A servo in the robot's hip turns the thigh below it, but the way down is a narrow one: through the tube that carries the thigh's bearings. This piece brings the torque through, up to 2.7 N m each way, without backlash. It carries no weight.

From the thigh's top, on the turning axis: the servo's horn faces down at +3.05 mm. It is 25 mm across, with four M2.5 threads on a 14 mm circle and a centre screw whose 5.7 mm head must stay within reach. The tube is bored 25.6 mm and ends at -24.5 mm; it stands still while the horn turns. Round it turns the thigh's cap, a barrel 37.4 mm inside and 41.4 mm outside at its mouth, which ends at -30 mm. Two opposite slots, 9.94 mm wide, run up through its wall from there to -24.5 mm. Screws are driven from below. Two per robot make 100 a year.

The shape is a sleeve inside the fixed tube with a rim below it. At 24.4 mm outside, the sleeve clears the tube by 0.6 mm all round. With a 1.6 mm wall, stall torque shears it at 2700 / (2π x 11.4² x 1.6) = 2 MPa, low enough even across printed layers.

Its upper end is a 2.6 mm floor with four 2.55 mm holes, so close on the M2.5 screws that their shanks carry the torque if the plastic under the heads settles. A 7.4 mm hole in the middle leaves the horn's centre screw within reach.

At the bottom, two dogs 10 mm wide and 5 mm high press into the 9.94 mm slots, which removes the backlash. The rim, 37.45 mm across, presses into the barrel's mouth and centres the piece. It is cut back to 29 mm at the dogs, which frees their flanks for the cutter. I print it in ABS on the horn's face, then mill rim and flanks.

CAD program (FreeCAD, mm):

```python
"""Yaw driver. Origin in the middle of the thigh's top. Screwed tight to the horn, it brings the torque down through the tube."""

import math
import FreeCAD as App
import Part
from FreeCAD import Vector

Z = Vector(0, 0, 1)
FIT = 0.2
LEAD_IN = 0.5
M2_5 = (2.7, 5.2)
M2_5_FITTED = (2.55, M2_5[1])  # drilled in a jig: the horn screws' shanks carry the torque when the plastic under their heads has set
SKIN = 1.6
CASE_FACE = 17.2
HORN_PCD = 14
HORN_GRIP = 2.6
HORN_EYE = 7.4
IDLER_CHAMFER = 0.3
FORK_IN = 45.5
HORN_SEAT = 0.5  # depth of the horn's groove in the robot's forks; this piece has none, and meets the horn with a flat face
HORN_FACE = FORK_IN / 2 + HORN_SEAT
HORN_STAND = HORN_FACE - CASE_FACE  # from the servo's face to the horn's
THIGH_TOP = 90.5
THIGH_W = 45
YAW_FACE = 81.4
THIGH_BEARING = (30, 37, 4)
BARREL_D, BARREL_END = THIGH_W - 2 * (SKIN + FIT), -30  # the cap's barrel holds both bearings
DRIVER_D, DRIVER_FLATS, DRIVER_TOP = 24.4, 29, THIGH_TOP - YAW_FACE - HORN_STAND  # a sleeve on the horn, inside the tube
DOG_W = 10
DOG_H = 5
BARREL_MOUTH = THIGH_BEARING[1] + 2 * FIT
DRIVER_PILOT = BARREL_MOUTH + 0.05  # its rim is pressed into the barrel's mouth, and has flats under the dogs


def circle_of_four(diameter, start=45):
    return [(diameter / 2 * math.cos(a), diameter / 2 * math.sin(a)) for a in (math.radians(start + 90 * k) for k in range(4))]


def edges_at(shape, z):
    return [e for e in shape.Edges if abs(e.CenterOfMass.z - z) < 0.001]


def rim_profile():
    flat_y = DRIVER_FLATS / 2
    flat_x = math.sqrt((DRIVER_PILOT / 2) ** 2 - flat_y ** 2)
    dog_x = DOG_W / 2
    dog_y = math.sqrt((BARREL_D / 2) ** 2 - dog_x ** 2)

    def p(x, y):
        return Vector(x, y, BARREL_END)

    half = [
        Part.Arc(p(flat_x, -flat_y), p(DRIVER_PILOT / 2, 0), p(flat_x, flat_y)).toShape(),
        Part.LineSegment(p(flat_x, flat_y), p(dog_x, flat_y)).toShape(),
        Part.LineSegment(p(dog_x, flat_y), p(dog_x, dog_y)).toShape(),
        Part.Arc(p(dog_x, dog_y), p(0, BARREL_D / 2), p(-dog_x, dog_y)).toShape(),
        Part.LineSegment(p(-dog_x, dog_y), p(-dog_x, flat_y)).toShape(),
        Part.LineSegment(p(-dog_x, flat_y), p(-flat_x, flat_y)).toShape(),
    ]
    return Part.Face(Part.Wire(half + [e.rotated(Vector(0, 0, 0), Z, 180) for e in half]))


rim = rim_profile().extrude(Z * DOG_H)
rim = rim.makeChamfer(IDLER_CHAMFER, edges_at(rim, BARREL_END + DOG_H))

sleeve = Part.makeCylinder(DRIVER_D / 2, DRIVER_TOP - BARREL_END, Vector(0, 0, BARREL_END))
sleeve = sleeve.makeChamfer(LEAD_IN, edges_at(sleeve, DRIVER_TOP))

driver = rim.fuse(sleeve).removeSplitter()

horn_floor = DRIVER_TOP - HORN_GRIP
holes = [
    Part.makeCylinder(DRIVER_D / 2 - SKIN, horn_floor - BARREL_END, Vector(0, 0, BARREL_END)),
    Part.makeCylinder(HORN_EYE / 2, HORN_GRIP, Vector(0, 0, horn_floor)),
]
holes += [Part.makeCylinder(M2_5_FITTED[0] / 2, HORN_GRIP, Vector(x, y, horn_floor)) for x, y in circle_of_four(HORN_PCD)]
for hole in holes:
    driver = driver.cut(hole)

result = driver.removeSplitter()
Part.show(result)
```
